A drone's folding arm swings on this pin, which also clamps the hinge so that the arm stays where it is left.

Positions along the pin, from the middle of the arm's tongue:
- Tongue with 6 mm bushes to ±13 mm; on the head side a bush flange ends at 14. On the other side a friction washer 1.5 mm thick fills the gap to the cheek. The bushes reach 7 mm into the tongue on the head side and 9 mm on the other.
- Fork cheeks from 14.5 to 22 mm on both sides, bored 9 mm on the head side and 6 mm on the other.
- Beyond the second cheek: a 1 mm washer, disc springs 2.2 mm high and an M6 lock nut 7 mm high.

The nut must draw the tongue against the second cheek with 1.9 kN without squeezing the fork together. Flight adds 1.9 kN across the pin. The head is held by a spanner while the nut is set. Salt air; 160 a year.

If the head bore on the outside of the fork, the nut would only bend the cheeks. So the head is 9 mm across, slides through its cheek and bears on the bush's flange at 14 mm. It is 12.5 mm long and stands 4.5 mm out of the fork, enough for two flats 7 mm apart.

The shank is 5.97 mm and 49 mm long under the head. Its M6 thread is 12 mm long and begins 1 mm outside the second cheek, so no thread runs in the bore. Washer, springs and nut take 10.2 of the 13 mm that stand out.

The nut's pull makes 1,900 / 20 = 95 MPa in the thread. The flight load, shared by two sections, adds 34 MPa of shear. It also bends the shank: 950 N on each side, about 9 mm from the bush's middle to the cheek's, make 8.6 N m and 410 MPa, or 480 MPa with the nut's pull. Quenched and tempered 42CrMo4 yields at about 900 MPa, so it bears this nearly twice over, and it resists wear; nickel plating protects it. It is turned from bar.

The model, in OpenSCAD:

```openscad
// Hinge pin.

$fn = 96;

BLOCK_W = 44;
PIN_D = 6;
PIN_PLAY = 0.03;
PIN_THREAD = 12;
PIN_END = 13;
// the head slides in the first cheek and bears on the tongue
PIN_HEAD_D = 9;
PIN_HEAD_L = 12.5;
PIN_FLATS = 7;
PIN_FLAT_L = 4;
TONGUE_W = 26;
BUSH_WALL = 1;
PIN_SHOULDER = TONGUE_W / 2 + BUSH_WALL;  // where the head bears on the bush's flange, across the fork
PIN_L = PIN_SHOULDER + BLOCK_W / 2 + PIN_END;
eps = 0.01;

// (radius, z) from the head's top to the tip; z = 0 under the head.
module hinge_pin_profile() {
    r = (PIN_D - PIN_PLAY) / 2;
    head = (PIN_HEAD_D - PIN_PLAY) / 2;
    polygon([
        [0, PIN_HEAD_L],
        [head - 0.4, PIN_HEAD_L],
        [head, PIN_HEAD_L - 0.4],
        [head, 0.2],
        [head - 0.2, 0],
        [r, 0],
        [r, PIN_THREAD - PIN_L],
        [PIN_D / 2, PIN_THREAD - PIN_L],
        [PIN_D / 2, 0.7 - PIN_L],
        [PIN_D / 2 - 0.7, -PIN_L],
        [0, -PIN_L]
    ]);
}

module pin() {
    difference() {
        rotate_extrude() hinge_pin_profile();

        // flats for the spanner
        for (s = [-1, 1])
            translate([s * (PIN_FLATS + PIN_HEAD_D) / 2 - PIN_HEAD_D / 2, -PIN_HEAD_D / 2, PIN_HEAD_L - PIN_FLAT_L])
                cube([PIN_HEAD_D, PIN_HEAD_D, PIN_FLAT_L + eps]);
    }
}

pin();
```
